Six small levers that line up the wheels of a numbering stamp rock on one common axle, and this is that axle. It passes through 2.5 mm holes in two steel cheeks, whose inner faces are 52.8 mm and outer faces 56.8 mm apart, with fixed plates 0.3 mm beyond; measured from the middle, the lever pack runs from −16.1 to +17.4 mm and must be kept together by standard E-clips for a 1.9 mm groove, 0.5 mm thick. Each lever has a 2.5 mm bore, rocks 10 degrees ten times for every turn of its wheel and presses on the axle with about 3 N. The axle must come out for repair; 500 a year, lightly oiled.

Six levers rub on it for the life of the stamp, so it is C45, hardened and ground. At 2.46 mm diameter it has 0.04 mm of play in levers and cheeks.

It is 56 mm long, so when it is centred both ends lie 0.4 mm inside the cheeks' outer faces, clear of the plates. Chamfers of 0.25 mm help it through the row of bores.

Two grooves, 1.9 mm in diameter and 0.55 mm wide, place the clips directly against the outer levers. They are off centre because the pack is. The load is 6 × 3 = 18 N, or 9 N at each cheek. At the groove farther from its cheek the moment is 9 × (26.4 − 16.1) = 93 N·mm, and 93 / 0.67 = 139 MPa, which is low for this steel.

The model, in CadQuery:

```python
"""Detent rod."""

import cadquery as cq

FIT = 0.04  # running play, off the shaft
NUMBER = (9, 0, 9, 1, 0, 0)  # as set, units first
WHEEL_W = 3.2
NAVE_L = 1.9
STAR_T = 1.4
PITCH = WHEEL_W + STAR_T + NAVE_L
STACK = PITCH * len(NUMBER) / 2
WHEEL_Z = [STACK - NAVE_L - k * PITCH for k in range(len(NUMBER))]
STAR_Z = [z - STAR_T / 2 for z in WHEEL_Z]
ROD_D = 2.5
CLIP_D = 4.5
CLIP_GROOVE = 1.9
CLIP_SEAT = 0.55
DETENT_ROD_L = 56
DETENT_T = 1
DETENT_CLIPS = (STAR_Z[-1] - DETENT_T / 2 - CLIP_SEAT, STAR_Z[0] + DETENT_T / 2 + CLIP_SEAT)


def tube(outside, bore, length):
    return cq.Workplane("XY").circle(outside / 2).circle(bore / 2).extrude(length)


def dowel(d, length):
    return (
        cq.Workplane("XY")
        .circle(d / 2)
        .extrude(length / 2, both=True)
        .faces("<Z or >Z")
        .edges()
        .chamfer(d / 10)
    )


length = DETENT_ROD_L
clips = DETENT_CLIPS

part = dowel(ROD_D - FIT, length)
for z in (clips[0], clips[1] - CLIP_SEAT):
    part = part.cut(tube(CLIP_D, CLIP_GROOVE, CLIP_SEAT).translate((0, 0, z)))

result = part
```
